Design the rear bulkhead of a 57 mm joint motor. It carries stator, rotor bearing and driver board. Heights in mm run forward from the rear cover's seam.

- Barrel: seam at 4.8, bore 49.6; six M2 threads on 53, from 30°.
- Cover: four M2.5 screws on 50, from 45°; 2 mm dowels on 52 at 0° and 190°.
- Stator: bore 24, from 6.2 to 15.65; 2 mm key at radius 11.8, 97.5°; end turns back to 4.5.
- Rotor: 49 across, back to 6.4, and to 6.2 inside 46.6; bearing 11 outside, its 12.6 flange seated at 12.6.
- Encoder wheel: 9 across, 2.4 to 5.2; hub 4.6 across, to 7.9; 2 mm axle 7.6 off-centre at 180°, meshing with a pinion on the axis.
- Board: 45 across, front face at 1.0; M2 screws on 40 at 61°, 119°, 241°, 299°.
- Motor plug: 2.8 wide, radius 19.5, ±30°.

It passes 7 N m, near a 100 °C winding. 10,000 a year.

The rotor runs close round the stator, so the stator's seat, the bearing and the barrel's register must share one axis. I turn the 23.95 mm boss, the 11.02 mm bearing bore and the 49.57 mm spigot in one chucking, from 6061-T6, then mill both sides and anodise.

The floor between winding and board is 1.0 mm thick and leaves 0.4 mm under the end turns. Lugs reach in from the wall to take the board's screws. An arc slot 3 mm wide lets the motor plug through.

The encoder wheel's 10 mm pocket breaks into the central bore, so that its teeth can reach the pinion. The axle's hole continues into the boss. Eight blind 3.8 mm holes lighten the boss and stop 1.5 mm short of the bearing flange's seat.

Six recesses, open at the rim, sink the barrel's screw heads below the cover's seam and leave 1.5 mm of metal under them. The spigot is scalloped where the cover's screw holes come through.

The part in FreeCAD (millimetres):

```python
"""Stator plate."""

import math
import FreeCAD as App
import Part
from FreeCAD import Vector

BODY_D = 57
COVER_H = 6.6
PLATE_H = 4.8
EDGE = 0.3  # outer edges and lead-ins
BREAK = 0.2
SEAM = 0.1
PILOT_PLAY = 0.03
BOND_PLAY = 0.02  # bearing's outer ring in its bore; retaining compound holds it when the aluminium warms
GLUE_GAP = 0.05
Z_PLATE = COVER_H
Z_BARREL = Z_PLATE + PLATE_H
CLEAR = {2: 2.2, 2.5: 2.7}
CASE_M, CASE_PCD, CASE_SCREWS = 2, 53, 6
DOWEL_D = 2
DOWEL_SLIP = 2.1
DOWEL_PCD = 52  # in the middle of the cover's wall
DOWEL_ANGLES = (0, 190)  # not opposite, so that cover and barrel fit one way only
MOUNT_ANGLE = 30
SCALLOP_D = 4  # clears a spigot where a hole comes through
ROT_OD = 11
ROT_W = 4
RIM_T = 0.8
MODULE = 0.4
MOTOR_BORE = 49.6
STATOR_ID = 24
SLOTS = 24
STATOR_KEY_R, STATOR_KEY_ANGLE = 11.8, 90
STATOR_TURN = 180 / SLOTS  # a slot lies over each pin of the plug
LEAD_R = 19.5
NTC_ANGLES = (-30, 30)
BLOCK_SLOT_W = 3
RECESS_W, RECESS_DEPTH = 5.2, 3.3
SPIGOT_H, SPIGOT_BORE, SEAT_D, SEAT_H = 1.2, 47.4, 27, 1.4
FLOOR_D, FLOOR_SUNK, FLOOR_T = 44, 0.7, 1
BAY_D, LUG_W, BAY_FILLET = 46, 4.6, 2.2
WHEEL_ROOM_D, HUB_ROOM_D = 10, 5.6
BOSS_H, BOSS_BORE, BEARING_RISE = 9, 19.6, 3.2
BOSS_HOLE_D, BOSS_HOLE_PCD, BOSS_HOLE_ANGLES, BOSS_HOLE_DEPTH = 3.8, 17.6, (-120, -90, -60, -30, 0, 30, 60, 120), 8
Z_FLOOR = Z_BARREL - FLOOR_SUNK
Z_BAY = Z_FLOOR - FLOOR_T
Z_STACK = Z_BARREL + SEAT_H
Z_BOSS = Z_STACK + BOSS_H
Z_LOW_BEARING = Z_STACK + BEARING_RISE
Z_COLLAR = Z_LOW_BEARING + ROT_W
Z_BOSS_FLOOR = Z_COLLAR - RIM_T
Z_TAIL = Z_LOW_BEARING - EDGE
PINION_TEETH = 18
WHEEL_TEETH = 20
WHEEL_OFFSET = MODULE * (PINION_TEETH + WHEEL_TEETH) / 2
PINION_H = 6.3
PINION_W = 1.6
WHEEL_H = 5.5
WHEEL_PLAY = 0.1
TARGET_LIP = 0.4
AXLE_HOLE = 2.03
KEEPER_T = 0.7
WHEEL_W = TARGET_LIP + PINION_W + WHEEL_PLAY
Z_PINION = Z_TAIL - PINION_H
Z_WHEEL = Z_PINION - TARGET_LIP
Z_WHEEL_ROOM = Z_WHEEL + WHEEL_W + KEEPER_T + EDGE
Z_HUB_ROOM = Z_WHEEL + WHEEL_H + WHEEL_PLAY
BOARD_T = 1.2
BOARD_M = 2
BOARD_PCD = 40
BOARD_ANGLES = (61, 119, 241, 299)
BOARD_PROUD = 0.2
Z_BOARD = Z_PLATE - BOARD_PROUD
Z_BOARD_SEAT = Z_BOARD + BOARD_T
RIB_ANGLE = 45
RIBS = 4
COVER_M, COVER_PCD = 2.5, 50

Z_AXIS = Vector(0, 0, 1)


def polar(radius, angle):
    return Vector(radius * math.cos(math.radians(angle)), radius * math.sin(math.radians(angle)), 0)


def spaced(count, first=0):
    return [first + k * 360 / count for k in range(count)]


def circle_of(diameter, angles):
    return [polar(diameter / 2, angle) for angle in angles]


def profile(base, *corners):
    """Points (radius, height above base) of a turned section, from corners (diameter, level, chamfer)."""
    plain = [(corner[0] / 2, corner[1] - base) for corner in corners]
    points = []
    for k, (here, corner) in enumerate(zip(plain, corners)):
        if len(corner) == 2:
            points.append(here)
            continue
        for there in (plain[k - 1], plain[(k + 1) % len(plain)]):
            points.append(tuple(a + (b - a) * corner[2] / math.dist(here, there) for a, b in zip(here, there)))
    return [(round(r, 4), round(z, 4)) for r, z in points]


def turned(points):
    corners = [Vector(r, 0, z) for r, z in points]
    face = Part.Face(Part.makePolygon(corners + corners[:1]))
    return face.revolve(Vector(0, 0, 0), Z_AXIS, 360)


def prism(curves, height):
    wire = Part.Wire([curve.toShape() for curve in curves])
    return Part.Face(wire).extrude(Vector(0, 0, height))


def radial_slots(diameter, angles, width, height, length=10):
    """Round-ended slots that run outward from a circle."""
    start, end, w = diameter / 2, diameter / 2 + length, width / 2
    slot = prism([
        Part.LineSegment(Vector(start, -w, 0), Vector(end, -w, 0)),
        Part.Arc(Vector(end, -w, 0), Vector(end + w, 0, 0), Vector(end, w, 0)),
        Part.LineSegment(Vector(end, w, 0), Vector(start, w, 0)),
        Part.Arc(Vector(start, w, 0), Vector(start - w, 0, 0), Vector(start, -w, 0)),
    ], height)
    return [slot.rotated(Vector(0, 0, 0), Z_AXIS, angle) for angle in angles]


def arc_slot(radius, angles, width, height):
    first, last = angles
    middle = (first + last) / 2
    inner, outer = radius - width / 2, radius + width / 2
    first_tip = polar(radius, first) + polar(width / 2, first - 90)
    last_tip = polar(radius, last) + polar(width / 2, last + 90)
    return prism([
        Part.Arc(polar(outer, first), polar(outer, middle), polar(outer, last)),
        Part.Arc(polar(outer, last), last_tip, polar(inner, last)),
        Part.Arc(polar(inner, last), polar(inner, middle), polar(inner, first)),
        Part.Arc(polar(inner, first), first_tip, polar(outer, first)),
    ], height)


def holes(diameter, height, centres):
    """Cylinders that stand on the plate's underside."""
    return [Part.makeCylinder(diameter / 2, height, centre) for centre in centres]


DOWELS = circle_of(DOWEL_PCD, DOWEL_ANGLES)
PLATE_PROFILE = profile(
    Z_PLATE, (BAY_D, Z_PLATE, BREAK), (BODY_D, Z_PLATE, SEAM), (BODY_D, Z_BARREL, SEAM),
    (MOTOR_BORE - PILOT_PLAY, Z_BARREL), (MOTOR_BORE - PILOT_PLAY, Z_BARREL + SPIGOT_H, EDGE), (SEAT_D, Z_BARREL + SPIGOT_H),
    (SEAT_D, Z_STACK), (STATOR_ID - GLUE_GAP, Z_STACK), (STATOR_ID - GLUE_GAP, Z_BOSS, EDGE), (BOSS_BORE, Z_BOSS, BREAK),
    (BOSS_BORE, Z_BOSS_FLOOR), (ROT_OD + BOND_PLAY, Z_BOSS_FLOOR, EDGE), (ROT_OD + BOND_PLAY, Z_BOARD_SEAT), (BAY_D, Z_BOARD_SEAT))
BOARD_SCREWS = circle_of(BOARD_PCD, BOARD_ANGLES)
BOSS_KEY_ANGLE = STATOR_KEY_ANGLE + STATOR_TURN
COVER_HOLES = circle_of(COVER_PCD, spaced(RIBS, RIB_ANGLE))
THROUGH = Z_BOSS - Z_PLATE


def bay():
    height = Z_BAY - Z_PLATE
    shape = Part.makeCylinder(BAY_D / 2, height)
    for lug in radial_slots(BOARD_PCD, BOARD_ANGLES, LUG_W, height):
        shape = shape.cut(lug)
    # upright edges where the lugs meet the wall; the cylinder's seam lies at y = 0
    corners = [
        e for e in shape.Edges
        if isinstance(e.Curve, Part.Line)
        and abs(math.hypot(e.CenterOfMass.x, e.CenterOfMass.y) - BAY_D / 2) < 0.001
        and abs(e.CenterOfMass.y) > 1
    ]
    return shape.makeFillet(BAY_FILLET, corners)


part = turned(PLATE_PROFILE)

# room for the end turns
room = Part.makeCylinder(SPIGOT_BORE / 2, SPIGOT_H)
room = room.multiFuse(holes(SCALLOP_D, SPIGOT_H, COVER_HOLES))
room = room.cut(Part.makeCylinder(SEAT_D / 2, SPIGOT_H))
part = part.cut(room.translated(Vector(0, 0, PLATE_H)))

floor = Part.makeCylinder(FLOOR_D / 2, FLOOR_SUNK).cut(Part.makeCylinder(SEAT_D / 2, FLOOR_SUNK))
part = part.cut(floor.translated(Vector(0, 0, Z_FLOOR - Z_PLATE)))

key = radial_slots(2 * STATOR_KEY_R, [BOSS_KEY_ANGLE], DOWEL_SLIP, BOSS_H)[0]
part = part.cut(key.translated(Vector(0, 0, Z_STACK - Z_PLATE)))

for recess in radial_slots(CASE_PCD, spaced(CASE_SCREWS, MOUNT_ANGLE), RECESS_W, RECESS_DEPTH):
    part = part.cut(recess)
part = part.cut(bay()).removeSplitter()
part = part.cut(arc_slot(LEAD_R, NTC_ANGLES, BLOCK_SLOT_W, PLATE_H))

axle = [Vector(-WHEEL_OFFSET, 0, 0)]
drilled = (
    holes(WHEEL_ROOM_D, Z_WHEEL_ROOM - Z_PLATE, axle)
    + holes(HUB_ROOM_D, Z_HUB_ROOM - Z_PLATE, axle)
    + holes(AXLE_HOLE, THROUGH, axle)
    + holes(BOSS_HOLE_D, Z_BAY + BOSS_HOLE_DEPTH - Z_PLATE, circle_of(BOSS_HOLE_PCD, BOSS_HOLE_ANGLES))
    + holes(CLEAR[CASE_M], THROUGH, circle_of(CASE_PCD, spaced(CASE_SCREWS, MOUNT_ANGLE)))
    + holes(COVER_M, THROUGH, COVER_HOLES)
    + holes(BOARD_M, THROUGH, BOARD_SCREWS)
    + holes(DOWEL_D, THROUGH, DOWELS)
)
for hole in drilled:
    part = part.cut(hole)

result = part.removeSplitter()
Part.show(result)
```
